Background: a small racing quadcopter carries its four motors on two identical parts, one per side. Each part holds two motors and must be replaceable after a crash. 600 are needed a year.

Requirements, measured from the aircraft's centre:

- Motor axes 69 mm out, on two lines at 90 degrees.
- Each motor has a flat base 12.8 mm across, with four M2 threads 2 mm deep on a 9 mm circle, at 45 degrees to its line. Screws come from below and must not reach the coils above the threads.
- A 2.9 mm clip and the shaft end project up to 1.1 mm below each base.
- A plate on top takes M2 screws 17.5 mm out on each line and 3.6 mm out on the bisector.
- The opposite part meets this one on a straight line through the centre, square to the bisector.
- Thrust is 1.35 N per motor; a crash puts 30 N on one motor, up or down.
- Keep the propellers' airflow as free as possible.

The crash load sets the thickness. Struck from above, the arm bends most at its root screw: 30 N x 51.5 mm over (6.4 - 2.2) x 3² / 6 mm³ gives 245 MPa. Woven carbon-fibre epoxy, the laminate sheet to order, bears some 500 MPa. A 2 mm arm would reach 550 MPa.

At 3 mm an M2x5 screw also fills the motor's 2 mm thread exactly and stays clear of the coils.

The part is routed with one arm along the warp and the other along the weft, so both have full-length fibres. Each arm is 6.4 mm wide at the root, where the screw hole weakens it, and 5 mm beyond, to block little air. It flares at a 30 mm radius into a 14 mm motor pad with a 4.2 mm hole for the clip. A 6 mm radius eases the corner between the arms. The straight edge stops 0.1 mm short of the centre line, so two parts never bind.

The model, in CadQuery:

```python
"""Arm pair. The two arms of one side. Carbon plate woven 0/90: one arm lies along the warp (X), the other along the weft (Y)."""

import math
import cadquery as cq

M2_CLEAR = 2.2
ARM_T, ARM_W, ARM_REACH = 3, 5, 69
ROOT_W, ROOT_REACH, ROOT_TAPER, ROOT_BOLT_R = 6.4, 19.5, 4.5, 17.5
ARM_PAIR_TURN = 225  # on its sheet an arm pair lies along X and Y, with the fibres; so far it is turned in the aircraft
CROTCH_R, SEAM_GAP, INNER_BOLT_Y = 6, 0.2, 3.6  # the two arm pairs meet on the centre line
MOTOR_PAD_D, MOTOR_PAD_FLARE, MOTOR_PCD, CLIP_RELIEF_D = 14, 30, 9, 4.2  # 9 mm motor pattern, 4 x M2


def polar(radius, angle):
    return radius * math.cos(math.radians(angle)), radius * math.sin(math.radians(angle))


ARMS = {"front left": 225, "front right": 135, "rear right": 45, "rear left": 315}
OUTER_BOLTS = [polar(ROOT_BOLT_R, a) for a in ARMS.values()]
INNER_BOLTS = [(0, -INNER_BOLT_Y), (0, INNER_BOLT_Y)]
ROOT_BOLTS = OUTER_BOLTS + INNER_BOLTS
MOTOR_HOLES = [polar(MOTOR_PCD / 2, a) for a in (45, 135, 225, 315)]

angles = (ARMS["front left"], ARMS["rear left"])
arm = (
    cq.Workplane("XY")
    .polyline([(-ROOT_W, 0), (-ROOT_W, ROOT_W / 2), (ROOT_REACH, ROOT_W / 2), (ROOT_REACH + ROOT_TAPER, ARM_W / 2), (ARM_REACH, ARM_W / 2), (ARM_REACH, 0)])
    .mirrorX()
    .extrude(ARM_T)
    .union(cq.Workplane("XY").center(ARM_REACH, 0).circle(MOTOR_PAD_D / 2).extrude(ARM_T))
)
arm = (
    arm.edges("|Z")
    .filter(lambda e: e.Center().x > ARM_REACH / 2 and abs(abs(e.Center().y) - ARM_W / 2) < 0.01)
    .fillet(MOTOR_PAD_FLARE)
)
arm = arm.edges("|Z").filter(lambda e: 0 < e.Center().x < ARM_REACH / 2).fillet(2 * ROOT_W)
arm = arm.faces(">Z").workplane(origin=(ARM_REACH, 0, 0)).hole(CLIP_RELIEF_D)
arm = arm.faces(">Z").workplane(origin=(ARM_REACH, 0, 0)).pushPoints(MOTOR_HOLES).hole(M2_CLEAR)

front, rear = [arm.rotate((0, 0, 0), (0, 0, 1), angle) for angle in angles]
seam = cq.Workplane("XY").box(ARM_REACH, ARM_REACH, ARM_T, centered=(True, False, False)).translate((0, -SEAM_GAP / 2, 0))
pair = front.union(rear).cut(seam)
pair = pair.edges("|Z").filter(lambda e: abs(e.Center().x) < 0.01 and e.Center().y < -SEAM_GAP).fillet(CROTCH_R)
pair = (
    pair.faces(">Z")
    .workplane(origin=(0, 0, 0))
    .pushPoints([p for p in ROOT_BOLTS if p[1] < 0])
    .hole(M2_CLEAR)
)

result = pair.rotate((0, 0, 0), (0, 0, 1), -ARM_PAIR_TURN)
```
